- This is the fixed internal gear of a strain wave reducer, and it joins the unit to a robot arm. Heights run from its rear face toward the output.
- Rear cover: 110 mm across, spigot 89.99 mm and 5.5 mm long, six M4 screws reaching 6 mm in on 102 mm, O-ring 90 × 1.5.
- Arm: shoulder at 5.5 mm with a 112 mm opening, 140 mm register, 12 M5 bolts on 122 mm. Two 3 mm through holes are wanted on 135 mm.
- Bearing ring: 130.99 mm across, seated at 17.5 mm under the same bolts. Four M4 × 12 screws from the rear hold it, midway between bolts. O-ring 108 × 2; a 3 mm pin stands 3 mm out at radius 59.7.
- Flexible gear: 60 teeth, 83.7 mm over round tips, slid in round, then sprung outward by 0.99 mm at height 7.5 and 0.71 at 17.5. This gear needs 62 teeth.
- Torque: 100 Nm peak, 200 Nm in an emergency stop.
- 5,000 a year.

The gear needs rigid teeth and three true registers in one body, so it is a ductile iron casting, turned and broached, with the pilots ground true to the teeth.

The tips lie on 83.8 mm, which lets the round gear pass with 0.05 mm all round. Roots on 85.9 mm leave about 0.1 mm beyond the sprung tips where the wave is deepest. The teeth are 10 mm wide. Behind them the bore opens to 90 mm, wider than the roots, so a broach runs straight through, and the same bore centres the rear cover.

A lip with a 131 mm bore, 6 mm deep, centres the bearing ring. The M4 heads sink 4.5 mm into 8 mm counterbores, clear of the arm's shoulder. A 3.1 mm blind hole takes the pin. The O-rings get a face groove under the bearing ring and a rebate at the rear bore. The 3 mm holes leave only 0.5 mm of wall toward the lip's bore, a weak spot that the hole circle dictates.

The part in CadQuery (millimetres):

```python
"""Circular spline."""

import math
import cadquery as cq

BREAK = 0.3  # chamfer of plain edges
LEAD_IN = 0.5  # chamfer of pilots and seats
ROOT = 0.5  # radius in turned corners
DRILL_POINT = 140
PITCH = {3: 0.5, 4: 0.7, 5: 0.8}
CLEARANCE = {4: 4.5, 5: 5.5}
SPLINE_Z = 13.5  # rear plate against circular spline
MOUNT_Z = 19  # circular spline against the arm
WAVE_Z = 26  # middle of the wave bearing and of the circular spline's teeth
RING_Z = 31  # circular spline against outer ring
RIM_Z = 37
RIM_D = 140
MOUNT_PCD, MOUNT_N, MOUNT_HOLE, MOUNT_START = 122, 12, CLEARANCE[5], 15
RIM_HOLE_PCD, RIM_HOLE_N, RIM_HOLE, RIM_HOLE_START, RIM_HOLE_BREAK = 135, 2, 3, -15, 0.25
RATIO = 30
CUP_TEETH = 2 * RATIO
SPLINE_TEETH = CUP_TEETH + 2
SPLINE_TIP_D = 83.8
SPLINE_SPACE = [(SPLINE_TIP_D, 2.22), (84, 1.97), (84.2, 1.77), (84.9, 1.12), (85.6, 0.47), (85.9, 0)]
SPLINE_FACE, TOOTH_LEAD = 2 * (RING_Z - WAVE_Z), 0.5  # the ends of the teeth that meet first are chamfered
WAVE_OD = 79.756
RING_D = 131
PIN_L = 16
PIN_R = 59.7
PIN_IN = 13
PIN_HOLE = 3.1
PLATE_D = 110
PLATE_PILOT_D = 90
REAR_PCD = 102
REAR_N = 6
REAR_M = 4
REAR_THREAD_DEPTH = 7.5
HOLD_N = 4
HOLD_START = 30
HOLD_CBORE = 8
HOLD_CBORE_DEPTH = 4.5
RING_O_RING, RING_GROOVE = (108, 2), (2.5, 1.55)
PLATE_GROOVE = (2, 1.15)


def eased(before, corner, after):
    """Where a corner's chamfer or radius begins and ends, as (r, z)."""
    p, a, b = (cq.Vector(c[0] / 2, c[1]) for c in (corner, before, after))
    back, on = (a - p).normalized(), (b - p).normalized()
    radius = corner[3] if len(corner) == 4 else 0
    leg = radius / math.tan(back.getAngle(on) / 2) if radius else sum(corner[2:])
    start, end = p + back * leg, p + on * leg
    return (start.x, start.y), (end.x, end.y)


def half_section(*corners):
    """Half the section of a turned piece. A corner is (diameter, z), (diameter, z, chamfer) or (diameter, z, 0, radius)."""
    ends = [eased(corners[k - 1], corner, corners[(k + 1) % len(corners)]) for k, corner in enumerate(corners)]
    section = cq.Workplane("XZ").moveTo(*ends[-1][1])
    for corner, (start, end) in zip(corners, ends):
        section = section.lineTo(*start)
        if len(corner) == 4:
            section = section.tangentArcPoint(end, relative=False)
        elif start != end:
            section = section.lineTo(*end)
    return section.close()


def drilled_depth(m, thread_depth):
    """How deep the core hole of a blind thread is drilled at full diameter."""
    return thread_depth + 2 * PITCH[m]


def blind_hole(d, depth, m=None):
    """A blind hole below z = 0 that ends in the drill's point; with m, a thread of that depth above its core hole."""
    full = drilled_depth(m, depth) if m else depth
    thread = [(m, 0), (m, -depth), (d, -depth)] if m else [(d, 0)]
    point = (0, -full - d / 2 / math.tan(math.radians(DRILL_POINT / 2)))
    return half_section((0, 0), *thread, (d, -full), point).revolve(360, (0, 0, 0), (0, 1, 0))


def tapped_hole(m, depth):
    return blind_hole(m - PITCH[m], depth, m)


def from_below(z=0):
    """A work plane for holes that are drilled upward."""
    return cq.Workplane(cq.Plane((0, 0, z), (1, 0, 0), (0, 0, -1)))


def polar(d, angle):
    return d / 2 * math.cos(angle), d / 2 * math.sin(angle)


def space_points(space, angle=0):
    """The outline of the tooth space at that angle, anticlockwise from one tip round the root to the other."""
    return [polar(d, angle - width / d) for d, width in space] + [polar(d, angle + width / d) for d, width in space[-2::-1]]


def tooth_space(space, air_d):
    """The tooth space on +x, open toward the diameter air_d."""
    points = space_points(space)
    outline = cq.Workplane("XY").moveTo(*points[0])
    for k in range(0, len(points) - 1, 2):
        outline = outline.threePointArc(points[k + 1], points[k + 2])
    return outline.lineTo(air_d / 2, points[-1][1]).lineTo(air_d / 2, points[0][1]).close()


mount, seat, top = (z - SPLINE_Z for z in (MOUNT_Z, RING_Z, RIM_Z))
gland_d, gland_h, teeth = PLATE_PILOT_D + 2 * PLATE_GROOVE[0], PLATE_GROOVE[1], seat - SPLINE_FACE
spline = half_section(
    (gland_d, 0), (PLATE_D, 0, LEAD_IN), (PLATE_D, mount, 0, ROOT), (RIM_D, mount, LEAD_IN), (RIM_D, top, BREAK), (RING_D, top, BREAK),
    (RING_D, seat, 0, ROOT), (SPLINE_TIP_D, seat, TOOTH_LEAD), (SPLINE_TIP_D, teeth), (PLATE_PILOT_D, teeth, 0, ROOT),
    (PLATE_PILOT_D, gland_h, BREAK), (gland_d, gland_h, 0, ROOT)).revolve(360, (0, 0, 0), (0, 1, 0))

gap = tooth_space(SPLINE_SPACE, WAVE_OD).extrude(seat).val()
gaps = cq.Workplane("XY").polarArray(0, 0, 360, SPLINE_TEETH).eachpoint(lambda loc: gap.moved(loc), True)
spline = spline.cut(gaps)

groove = (  # for the O-ring under the outer ring
    cq.Workplane("XY", origin=(0, 0, seat))
    .circle((sum(RING_O_RING) + RING_GROOVE[0]) / 2)
    .circle((sum(RING_O_RING) - RING_GROOVE[0]) / 2)
    .extrude(-RING_GROOVE[1])
)
spline = spline.cut(groove)

spline = (
    spline.copyWorkplane(from_below(mount))
    .polarArray(MOUNT_PCD / 2, MOUNT_START, 360, MOUNT_N)
    .cskHole(MOUNT_HOLE, MOUNT_HOLE + 2 * BREAK, 90)
    .polarArray(MOUNT_PCD / 2, -HOLD_START, 360, HOLD_N)
    .hole(CLEARANCE[REAR_M])
    .polarArray(MOUNT_PCD / 2, -HOLD_START, 360, HOLD_N)
    .cskHole(HOLD_CBORE, HOLD_CBORE + 2 * BREAK, 90, HOLD_CBORE_DEPTH)
    .polarArray(RIM_HOLE_PCD / 2, -RIM_HOLE_START, 360, RIM_HOLE_N)
    .cskHole(RIM_HOLE, RIM_HOLE + 2 * RIM_HOLE_BREAK, 90)
    .copyWorkplane(cq.Workplane("XY", origin=(0, 0, top)))
    .polarArray(RIM_HOLE_PCD / 2, RIM_HOLE_START, 360, RIM_HOLE_N)
    .cskHole(RIM_HOLE, RIM_HOLE + 2 * RIM_HOLE_BREAK, 90)
)

rear_hole = tapped_hole(REAR_M, REAR_THREAD_DEPTH).val()
rear_holes = from_below().polarArray(REAR_PCD / 2, 0, 360, REAR_N).eachpoint(lambda loc: rear_hole.moved(loc), True)
spline = spline.cut(rear_holes)

# the pin that stands out of the outer ring clocks it here
spline = spline.cut(blind_hole(PIN_HOLE, PIN_L - PIN_IN + 1).translate((PIN_R, 0, seat)))

result = spline
```
